Datum: centre of the upper end; +y toward the output shaft.

- Job: the middle of a micro servo's housing. It holds the motor, carries the gear deck and sheds about 4 W of motor heat at stall.
- Covers of 12.2 x 23.5 mm, corners 0.7, close both ends, 11.8 mm apart.
- Motor at y -6.3: 10 mm round, 8 over flats that face ±y, bonded in from below, front face at z -1.7.
- Deck: 10.5 wide, 0.8 thick, round ends centred at y ±5.6, underside at z -1.7. It passes on 30 N of push.
- Under the deck: a sensor cradle 10 mm round at y 5.6, and a pin socket 2.6 across at y -0.6.
- At the lower end: a board 9 wide, y -1 to 10.5, flanked by pegs out to x ±5.
- Four 1.2 mm screws run through at 9.3 x 20.6.
- 100,000 a year.

The motor's heat has to cross this wall, so it is aluminium. Everything inside runs straight from end to end, which suits an extrusion: no draft, and walls that stay 1 mm at the sides.

The hollow has a motor pocket of 10.2 x 8.2 mm, 0.1 a side for adhesive, and a room 10.2 wide for cradle, board and pegs. A neck 5.2 wide joins them and lets the pin socket hang between. The 1 mm webs beside the neck close the motor's pocket.

After sawing, the upper end is milled 1.7 deep to 21.8 x 10.6, with a 0.15 lead-in. This leaves a ledge under the deck, only 0.2 wide along the sides but broad at the webs, so the push rests on metal and not on glue. The four 1.3 mm screw passages are drilled, since hollows that fine are hard to extrude. Both ends have 0.1 chamfers, and the part is anodised.

The model, in FreeCAD:

```python
"""Middle case. The origin is at the centre of the lower end, so the brief's datum lies at z = CASE_H."""

import math

import FreeCAD as App
import Part
from FreeCAD import Vector

LENGTH, WIDTH, CORNER = 23.5, 12.2, 0.7
CASE_H = 11.8
LEAD_IN, INSIDE_R = 0.15, 0.3
JOINT_CHAMFER = 0.1
SCREW_PITCH_X, SCREW_PITCH_Y = 9.3, 20.6
OUTPUT_Y, GEAR_CENTRES = 5.6, 6.2
MOTOR_CENTRES = 5.7
PIN_Y = OUTPUT_Y - GEAR_CENTRES
MOTOR_Y = PIN_Y - MOTOR_CENTRES
BORE_W, NECK_W, WAIST_T = 10.2, 5.2, 1
PASSAGE_D = 1.3  # for the screws
CASE_PLAY = 0.1  # a side, round the motor
DECK_SEAT_W, DECK_SEAT_DEPTH = 10.6, 1.7  # milled into the top end
DECK_SEAT_L = 2 * OUTPUT_Y + DECK_SEAT_W
MOTOR_D = 10
MOTOR_FLATS = 8


def screw_places():
    x, y = SCREW_PITCH_X / 2, SCREW_PITCH_Y / 2
    return [Vector(-x, -y, 0), Vector(-x, y, 0), Vector(x, -y, 0), Vector(x, y, 0)]


def case_bore():
    """The hollow of the extrusion: motor pocket, neck, and the room for potentiometer and board."""
    motor_r = MOTOR_D / 2 + CASE_PLAY
    half_flats = MOTOR_FLATS / 2 + CASE_PLAY
    flat_x = math.sqrt(motor_r**2 - half_flats**2)
    waist_y = MOTOR_Y + half_flats
    room_y = waist_y + WAIST_T
    neck_x, bore_x = NECK_W / 2, BORE_W / 2

    right = [
        Vector(flat_x, waist_y, 0),
        Vector(neck_x, waist_y, 0),
        Vector(neck_x, room_y, 0),
        Vector(bore_x, room_y, 0),
        Vector(bore_x, OUTPUT_Y, 0),
    ]
    left = [Vector(-p.x, p.y, 0) for p in reversed(right)]
    low_right = Vector(flat_x, MOTOR_Y - half_flats, 0)
    low_left = Vector(-flat_x, MOTOR_Y - half_flats, 0)

    edges = [Part.LineSegment(low_left, low_right).toShape()]
    edges.append(Part.Arc(low_right, Vector(motor_r, MOTOR_Y, 0), right[0]).toShape())
    edges += [Part.LineSegment(a, b).toShape() for a, b in zip(right, right[1:])]
    edges.append(Part.Arc(right[-1], Vector(0, OUTPUT_Y + bore_x, 0), left[0]).toShape())
    edges += [Part.LineSegment(a, b).toShape() for a, b in zip(left, left[1:])]
    edges.append(Part.Arc(left[-1], Vector(-motor_r, MOTOR_Y, 0), low_left).toShape())

    bore = Part.Face(Part.Wire(edges)).extrude(Vector(0, 0, CASE_H))
    corners = [e for e in bore.Edges if e.BoundBox.ZLength > CASE_H / 2 and e.CenterOfMass.y < 0]
    return bore.makeFillet(INSIDE_R, corners)


def deck_seat(z, grow=0):
    """The outline of the deck's seat in the middle case, grown all round."""
    r = DECK_SEAT_W / 2 + grow
    y = (DECK_SEAT_L - DECK_SEAT_W) / 2
    a, b = Vector(r, -y, z), Vector(r, y, z)
    c, d = Vector(-r, y, z), Vector(-r, -y, z)
    return Part.Wire([
        Part.LineSegment(a, b).toShape(),
        Part.Arc(b, Vector(0, y + r, z), c).toShape(),
        Part.LineSegment(c, d).toShape(),
        Part.Arc(d, Vector(0, -y - r, z), a).toShape(),
    ])


case = Part.makeBox(WIDTH, LENGTH, CASE_H, Vector(-WIDTH / 2, -LENGTH / 2, 0))
case = case.makeFillet(CORNER, [e for e in case.Edges if e.BoundBox.ZLength > CASE_H / 2])
case = case.makeChamfer(JOINT_CHAMFER, [e for e in case.Edges if e.BoundBox.ZLength < CASE_H / 2])

case = case.cut(case_bore())
for place in screw_places():
    case = case.cut(Part.makeCylinder(PASSAGE_D / 2, CASE_H, place))

seat = Part.Face(deck_seat(CASE_H)).extrude(Vector(0, 0, -DECK_SEAT_DEPTH))
case = case.cut(seat)

# its lead-in
lead_in = Part.makeLoft(
    [deck_seat(CASE_H - 2 * LEAD_IN, -LEAD_IN), deck_seat(CASE_H, LEAD_IN)], True, True
)
case = case.cut(lead_in)

result = case.removeSplitter()
Part.show(result)
```
